- The shaft on which a suspension arm swings.
- A fixed mount holds its middle: bore 20, 107.5 long. An M6 set screw in the mount, 42 from the middle, presses on the pin's side and keeps it from turning and shifting. Datum: the mount's middle.
- The arm's two bushes, bore 20, sit on it from 54 to 92 on each side. A lower arm swings about 22°, an upper one about 28°; either can shift 0.25 endwise.
- A washer, held by an M10 screw on the axis, caps each end. It must never clamp the arm.
- In hard braking one bush presses sideways with 15 kN, centred 74 from the datum.
- It slides in from one side at assembly.
- Splash and grit reach its ends.
- 480 a year.

Bending decides the material. The bush's load acts 20 mm outside the mount's face, and on a 19.95 mm section that makes 15 000 x 20.3 / 779 = 390 MPa. Induction-hardened shafting carries it in its hard skin, which also backs the plated surface that the bushes rub on. Its core stays soft enough to tap.

The pin is 185 long, so each end stands 0.5 beyond the arm. After the arm's 0.25 of shift, 0.25 is still free under the washer.

The M10 threads are 19 deep. Their drilled holes end 69 from the middle, about 15 outside the mount's face, so the section is solid where it bends most.

The bar is cut, tapped at both ends and chamfered 1 mm to enter the bushes. It is then ground to 0.05 under the bores, so that it slides in by hand, and zinc-plated. Within four hours of plating it is baked for a day at about 200 °C, since hydrogen from the bath could otherwise crack the hard skin under load.

CAD program (build123d, mm):

```python
"""Pivot pin."""

import math
from build123d import *

PIN_D = 20
PIN_PLAY = 0.05
EYE_OUT = 92
END_PLAY = 0.25
PIN_HALF = EYE_OUT + 2 * END_PLAY
X, Y, Z = Vector(1, 0, 0), Vector(0, 1, 0), Vector(0, 0, 1)
BOTTOM = (Align.CENTER, Align.CENTER, Align.MIN)
PITCH = {3: 0.5, 4: 0.7, 5: 0.8, 6: 1, 8: 1.25, 10: 1.5, 12: 1.75}


def plane(origin=(0, 0, 0), z=Z, x=None):
    """A plane through origin that faces z."""
    z = Vector(z).normalized()
    return Plane(origin=origin, z_dir=z, x_dir=x if x is not None else X - z * z.X if abs(z.X) < 0.9 else Y - z * z.Y)


def at(origin=(0, 0, 0), z=Z, x=None):
    return Location(plane(origin, z, x))


def bosses(points, way, d, length, mode=Mode.ADD):
    """Cylinders that start at the points and run along way."""
    with Locations(*(at(p, way) for p in points)):
        Cylinder(d / 2, length, align=BOTTOM, mode=mode)


def holes(points, way, d, depth):
    bosses(points, way, d, depth, Mode.SUBTRACT)


def tapped(points, way, d, depth, pitch=None):
    """Blind threads, drilled three pitches deeper."""
    pitch = pitch or PITCH[d]
    holes(points, way, d, depth)
    holes(points, way, round(d - pitch + 1e-6, 1), depth + 3 * pitch)


def outline(points, radii=None):
    """A sketch through the points; radii rounds the corners of those numbers."""
    with BuildSketch() as sketch:
        Polygon(*points, align=None)
        for k, r in (radii or {}).items():
            fillet(sketch.vertices().sort_by_distance((*points[k], 0))[0], r)
    return sketch.sketch


def shoulders(steps, inside=False, edge=0.5):
    """The (radius, z) line of a turned outline or bore, with every standing edge chamfered."""
    z, line = steps[0], []
    radii = [d / 2 for d, _ in steps[1]]
    way = 1 if inside else -1
    for k, (d, end) in enumerate(steps[1]):
        r = d / 2
        drops = [edge if j in (-1, len(radii)) else min(edge, way * (radii[j] - r)) for j in (k - 1, k + 1)]
        line += [(r + way * drops[0], z), (r, z + drops[0])] if drops[0] > 0.05 else [(r, z)]
        line += [(r, end - drops[1]), (r + way * drops[1], end)] if drops[1] > 0.05 else [(r, end)]
        z = end
    return [p for p, q in zip(line, [None, *line]) if q is None or math.dist(p, q) > 1e-6]


def lathe(points, radii=None, mode=Mode.ADD):
    """Revolves a (radius, z) outline about Z."""
    revolve(Plane.XZ * outline(points, radii), Axis.Z, mode=mode)


def turn(steps, inside=False, edge=0.5):
    """Revolves a stepped outline, or takes out a stepped bore."""
    line = shoulders(steps, inside, edge)
    if inside == "blind":
        line[-2:] = [(steps[1][-1][0] / 2, steps[1][-1][1])]
    lathe([(0, line[0][1]), *line, (0, line[-1][1])], mode=Mode.SUBTRACT if inside else Mode.ADD)


PIN, PIN_THREAD = (-PIN_HALF, [(PIN_D - PIN_PLAY, PIN_HALF)]), 19

with BuildPart() as pin:
    turn(PIN, edge=1)
    for s in (-1, 1):
        tapped([(0, 0, s * PIN_HALF)], -s * Z, 10, PIN_THREAD)

result = pin.part
```
